Below a robot's round tool plate, 100 mm across, hangs a bar with three suction cups, set off to one side. This piece joins the two. Distances run from the tool axis toward the bar. The plate's underside has two M6 threads at 36 mm, 11 mm to either side of the centreline. The bar is 20 mm square, runs crosswise at 54 mm, and its top face lies 23 mm below the plate; M5 nuts in its slot stand 12 mm to either side. The bar's screws should stay within reach from above with the plate in place. Each cup pulls with up to 66 N before it lets go, and the cups hang 78 mm from the axis. The air is that of a packing hall. The yearly need is 600.

The piece has to bridge 18 mm sideways and 23 mm in height. A block with a step does that, milled from 6061-T6 and anodised. It is 40 mm wide, which covers both pairs of screws.

The tall part, 20 mm long, fills the height up to the plate. M6 screws pass up through it, and their heads clear the bar by 3 mm. The rest is a foot 7 mm thick on top of the bar. The plate's rim passes about 1 mm beside the heads of the M5 screws, so a straight driver reaches them from above.

If all three cups pull at once, 198 N acts 24 mm outside the foot's screw line. Between the holes the foot then sees 198 x 24 / 237 mm³ = 20 MPa, far below the alloy's yield.

The model, in CadQuery:

```python
"""Tool arm. The tool axis is z, upward; the bar lies toward -x, and the plate's underside at z = -131.2."""

import cadquery as cq

FLANGE_OFFSET = 113.2  # from the origin down to the robot's flange, on which the plate sits
CLEAR = {2: 2.4, 3: 3.4, 4: 4.5, 5: 5.5, 6: 6.6, 10: 11}
TOOL_PLATE_T = 18
BAR_X = -54
BAR = 20
ARM_END, ARM_STEP, ARM_W, ARM_T, ARM_FOOT = -28, -48, 40, 23, 7
ARM_SCREW, BAR_SCREW_Y = (-36, 11), 12
ARM_Z = -FLANGE_OFFSET - TOOL_PLATE_T
BAR_Z = ARM_Z - ARM_T
BAR_FRONT = BAR_X - BAR / 2


def pair(x, y):
    return [(x, y), (x, -y)]


step = cq.Workplane("XY", origin=(ARM_STEP - BAR, 0, BAR_Z + ARM_FOOT)).box(
    BAR, ARM_W, ARM_T, centered=(False, True, False)
)
arm = (
    cq.Workplane("XY", origin=(BAR_FRONT, 0, BAR_Z))
    .box(ARM_END - BAR_FRONT, ARM_W, ARM_T, centered=(False, True, False))
    .edges("|Z")
    .fillet(3)
    .cut(step)
    .copyWorkplane(cq.Workplane("XY", origin=(0, 0, ARM_Z)))
    .pushPoints(pair(*ARM_SCREW))
    .hole(CLEAR[6])
    .pushPoints(pair(BAR_X, BAR_SCREW_Y))
    .hole(CLEAR[5])
)

result = arm
```
